Please draw the link from the top of a triac chip to the neighbouring lead. It carries 25 A continuously, and it is soldered at both ends in the same reflow as the chip.

Take z from the top of the two lead feet, which are level, and y from the middle between them. Both feet are 8 mm wide. The upper one starts at y +1.8. The lower one runs from y -1.8 to -14.8, with a pin soldered at y -12.2.

The chip is 6.35 mm square, centred at y +6.4 on the upper foot, and its top is at z 0.35. A gate pin 0.8 mm wide is soldered on it at y +8.6.

Link and upper foot are at different mains potentials, so keep 0.4 mm or more from the chip's edge. Silicone gel fills to z 3.16 and must cover the link. The chip heats and cools every ten seconds. We need 100,000 a year.

The link is short and its lower end is soldered to cooled copper, so it can run at a higher density than a long lead. The other end is on the chip, which is hot and takes no heat from it. Strip of 5 x 0.8 mm has 4 mm², or 6.3 A/mm². Over some 16 mm that is about 0.07 milliohm, and 0.04 W at 25 A. With all of that leaving by the lower foot, the link's own heat adds only about 0.2 °C at the chip end.

It is copper, stamped and bent in a progressive die, and tinned for the reflow.

The chip end stops at y 7.4, 0.8 mm short of the gate pin. From y 4.1 it rises at 45°, so it passes 0.5 mm clear of the chip's edge. Without the arch it would lie across that edge and short the switch.

The arch's underside is 1.85 mm above the lead feet and its top is at 2.65, about 0.5 mm under the gel. It also flexes when the copper expands, which spares the chip's solder. The other end lies flat on the lower foot from about y -3.3 to -7.5, well short of the pin.

The model, in CadQuery:

```python
"""Jumper. Arches from the chip's top, clear of its edge, to the lower lead."""

import math

import cadquery as cq

COPPER_R = 0.8
CHIP_T = 0.35
JUMPER_W, JUMPER_T, JUMPER_ARCH, JUMPER_Y = 5, 0.8, 1.5, (7.4, 4.1, -1, -7.5)  # y: tip, rise, fall, tail


def at(corners):
    """A test for the edges along x that pass through corners (y, z)."""
    return lambda e: any(math.hypot(e.Center().y - y, e.Center().z - z) < 0.001 for y, z in corners)


low, high, (tip, rise, fall, tail) = JUMPER_T / 2, JUMPER_T / 2 + CHIP_T, JUMPER_Y
crest = high + JUMPER_ARCH
top, foot = rise - JUMPER_ARCH, fall - crest + low

# Corners inside and outside the four 45 degree bends, from tip to tail
half = JUMPER_T / 2
shift = half * math.tan(math.radians(22.5))
inside = [(rise + shift, high + half), (top - shift, crest - half), (fall + shift, crest - half), (foot - shift, low + half)]
outside = [(rise - shift, high - half), (top + shift, crest + half), (fall - shift, crest + half), (foot + shift, low - half)]

upper = [(tip, high + half), inside[0], outside[1], outside[2], inside[3], (tail, low + half)]
lower = [(tip, high - half), outside[0], inside[1], inside[2], outside[3], (tail, low - half)]

jumper = (
    cq.Workplane("YZ")
    .polyline(upper + lower[::-1])
    .close()
    .extrude(JUMPER_W / 2, both=True)
)
jumper = jumper.edges("|X").filter(at(inside)).fillet(COPPER_R)
jumper = jumper.edges("|X").filter(at(outside)).fillet(COPPER_R + JUMPER_T)

result = jumper
```
